- A soft wrap that carries a child's calf in a leg exerciser and closes over the shin.
- It rests on two cross straps, each 26 mm wide, centred 56 and 109 mm from the knee axis. They are sewn to the middle 40 mm of its width only.
- The side tubes' sleeves leave 210 mm between them.
- A closing strap is sewn to the part that comes over the shin; an 82 mm wide tab is sewn to the opposite free edge. With them it must close on limbs of 220 to 360 mm girth.
- The calf bears on it with 50 N, for hours at a time.
- It touches skin and is wiped with disinfectant between patients.
- 300 a year.

One piece forms both the bed under the calf and the flap over the shin, with no seam between them. It is cut from 5 mm foam faced with leatherette and folded warm, which needs no mould. The cut edges stay bare, and open-cell foam would soak up sweat and disinfectant there and carry germs to the next patient. The foam is therefore closed-cell cross-linked polyethylene, which takes up hardly any liquid even at a cut edge, and also keeps a warm fold.

The bed is 105 mm long and centred 73 mm from the knee, so it covers both straps from edge to edge. It is 130 mm wide, well inside the 210 mm between the sleeves. As only its middle is sewn down, the sides can curl up round the limb.

At one side it turns back through a fold of 8 mm radius, a gentle bend for the foam. The flap then runs about 160 mm over the leg. Its outer end widens by a rounded ear of 40 mm toward the foot. Strap and tab make up the rest of the girth.

The part in CadQuery (millimetres):

```python
"""Calf pad. Its origin lies under the middle of the bed, 73 from the knee axis; x runs toward the knee, and z up toward the calf."""

import math
import cadquery as cq

PAD_W = 105
PAD_T = 5  # closed-cell cross-linked polyethylene foam, as its cut edges stay bare
PAD_HALF = 65
PAD_FOLD = 8
PAD_LEAD = 20
PAD_FALL = 4.5
PAD_BEND = 100
FLAP = 132
EAR = 40
EAR_R = 30


def sin(angle):
    return math.sin(math.radians(angle))


def cos(angle):
    return math.cos(math.radians(angle))


def bend(offset, angle):
    """A point (y, z) on the bend between fold and flap, at an offset from the middle of the sheet."""
    r = PAD_BEND + offset
    return (PAD_HALF - PAD_LEAD - r * sin(angle), PAD_T / 2 + 2 * PAD_FOLD - PAD_BEND + r * cos(angle))


def strip():
    """The pad's bed, which lies on z = 0, and its fold, up to the flap's root."""
    t = PAD_T / 2
    middle = t + PAD_FOLD
    outer, inner = PAD_FOLD + t, PAD_FOLD - t
    return (
        cq.Workplane("YZ", origin=(-PAD_W / 2, 0, 0))
        .moveTo(-PAD_HALF, 0)
        .lineTo(PAD_HALF, 0)
        .threePointArc((PAD_HALF + outer, middle), (PAD_HALF, middle + outer))
        .lineTo(*bend(t, 0))
        .threePointArc(bend(t, PAD_FALL / 2), bend(t, PAD_FALL))
        .lineTo(*bend(-t, PAD_FALL))
        .threePointArc(bend(-t, PAD_FALL / 2), bend(-t, 0))
        .lineTo(PAD_HALF, middle + inner)
        .threePointArc((PAD_HALF + inner, middle), (PAD_HALF, middle - inner))
        .lineTo(-PAD_HALF, PAD_T)
        .close()
        .extrude(PAD_W)
    )


def flap():
    """The flap, flat, with the middle of its root at the origin."""
    half = PAD_W / 2
    return (
        cq.Workplane("XY", origin=(0, 0, -PAD_T / 2))
        .polyline([(half, 0), (half, -FLAP), (-half - EAR, -FLAP), (-half - EAR, -FLAP / 2), (-half, 0)])
        .close()
        .extrude(PAD_T)
        .edges("|Z").edges("<X").edges(">Y").fillet(2 * EAR_R)
        .edges("|Z").edges("<X").edges("<Y").fillet(EAR_R)
        .edges("|Z").edges(">X").edges("<Y").fillet(10)
    )


pad = strip().union(
    flap().rotate((0, 0, 0), (1, 0, 0), PAD_FALL).translate((0, *bend(0, PAD_FALL)))
)

result = pad
```
